We need a post that holds the end of a drive trough out from the machine's end bracket. Measure everything from the bracket's outer face. The bracket is 20 mm thick with an M12 thread right through.

A 10 mm thick aluminium bar with an 11 mm hole must sit with its near face at 162 mm and be clamped there. Beyond it, the inside of a plastic end cover rests at 177.5 mm and is held by one M5 screw on the post's axis. So whatever clamps the bar has 5.5 mm to live in.

Assume someone rests a hand on the cover: 100 N across the tip of one post. The bracket is fitted before the post, so it has to be tightened from the side. It is dry indoors, and there are four in a machine, 800 a year.

All the interfaces lie on one axis, so this is a turned part. Free-cutting steel suits 800 a year, and 20 mm bar needs no turning on its outside. It is blackened.

The M12 end is 18 long, inside the 20 mm bracket. A 9.4 mm relief behind the thread lets the shoulder seat flat. The body ends at 162 as the bar's seat, and an M10 tip carries on to 177.5. A thin 5 mm nut fits between bar and cover. The tip is tapped M5, 12 deep, for the cover.

A 6 mm cross hole, 30 mm from the shoulder, takes a tommy bar. It is the body's weakest place: 100 N × 147.5 mm / 385 mm³ = 38 MPa. Should the shoulder ever open, the relief would see 17,750 / 81.5 = 218 MPa, so the post must be drawn up tight.

The model, in build123d:

```python
"""Stay."""

import math
from collections import namedtuple
from functools import cache
from build123d import *

UP = (0, 0, 1)
RIGHT = (1, 0, 0)
CUT = Mode.SUBTRACT
COVER_T = 2.5
RIM_GAP = 0.5
OVERHANG = 200
NOSE_RIM = 17
BRACKET_T = 20
STAY_D, STAY_THREAD, STAY_RELIEF, STAY_END, TOMMY = 20, (12, 18), (9.4, 3), 10, (6, 30)
BAND_BAR_Y = OVERHANG - NOSE_RIM - 2 * RIM_GAP  # the bar's near face, from the bracket's inner face
STAY_L, STAY_TIP = BAND_BAR_Y - BRACKET_T, OVERHANG - COVER_T - BRACKET_T
PITCH = {2: 0.4, 3: 0.5, 4: 0.7, 5: 0.8, 6: 1, 8: 1.25, 10: 1.5, 12: 1.75, 16: 2, 24: 3}
DRILL_POINT = 31  # the slope of the floor that a 118 degree drill leaves
Bore = namedtuple("Bore", "at out d depth kind pitch through")  # from the point at, against the direction out


def drilled(d, points, out, depth, through=True, kind="drill"):
    return [Bore(Vector(p), Vector(out).normalized(), d, depth, kind, 0, through) for p in points]


def tapped(size, points, out, depth, through=False, pitch=None):
    return [Bore(Vector(p), Vector(out).normalized(), size, depth, "tap", pitch or PITCH[size], through) for p in points]


def drill_size(hole):
    return {"tap": math.ceil(round((hole.d - hole.pitch) * 10, 3)) / 10, "ream": round(hole.d - 0.2, 1)}.get(hole.kind, hole.d)


def core_depth(hole):
    """How far the drill goes on under a blind thread or a reamed seat."""
    return 0 if hole.through else {"tap": 3 * hole.pitch, "ream": 1}.get(hole.kind, 0)


def cut_holes(*groups):
    """Cuts lists of holes in the piece in hand."""
    tools = []
    for h in (h for group in groups for h in group):
        lead = 0 if h.kind == "spot" else 0.6
        tools.append(Solid.make_cylinder(h.d / 2, h.depth + lead * (1 + h.through), Plane(h.at + h.out * lead, z_dir=-h.out)))
        if h.kind == "pointed":
            tools.append(Solid.make_cone(h.d / 2, 0, h.d / 2 * slope(DRILL_POINT), Plane(h.at - h.out * h.depth, z_dir=-h.out)))
        if core_depth(h):
            tools.append(Solid.make_cylinder(drill_size(h) / 2, core_depth(h), Plane(h.at - h.out * h.depth, z_dir=-h.out)))
    add(tools, mode=CUT)


def disc(d, z0, z1, at=(0, 0), mode=Mode.ADD):
    add(Solid.make_cylinder(d / 2, z1 - z0, Plane((*at, z0))), mode=mode)


def slope(degrees):
    return math.tan(math.radians(degrees))


STAY_HOLE = drilled(TOMMY[0], [(STAY_D / 2, 0, TOMMY[1])], RIGHT, STAY_D)


@cache
def make_stay():
    """Carries a band bar under a nut, and a nose on its tip. A tommy bar draws its shoulder against the end bracket at z = 0."""
    with BuildPart() as part:
        disc(STAY_D, 0, STAY_L)
        disc(STAY_RELIEF[0], -STAY_RELIEF[1], 0)
        disc(STAY_THREAD[0], -STAY_THREAD[1], -STAY_RELIEF[1])
        disc(STAY_END, STAY_L, STAY_TIP)
        cut_holes(tapped(5, [(0, 0, STAY_TIP)], UP, 12), STAY_HOLE)
    return part.part


result = make_stay()
```
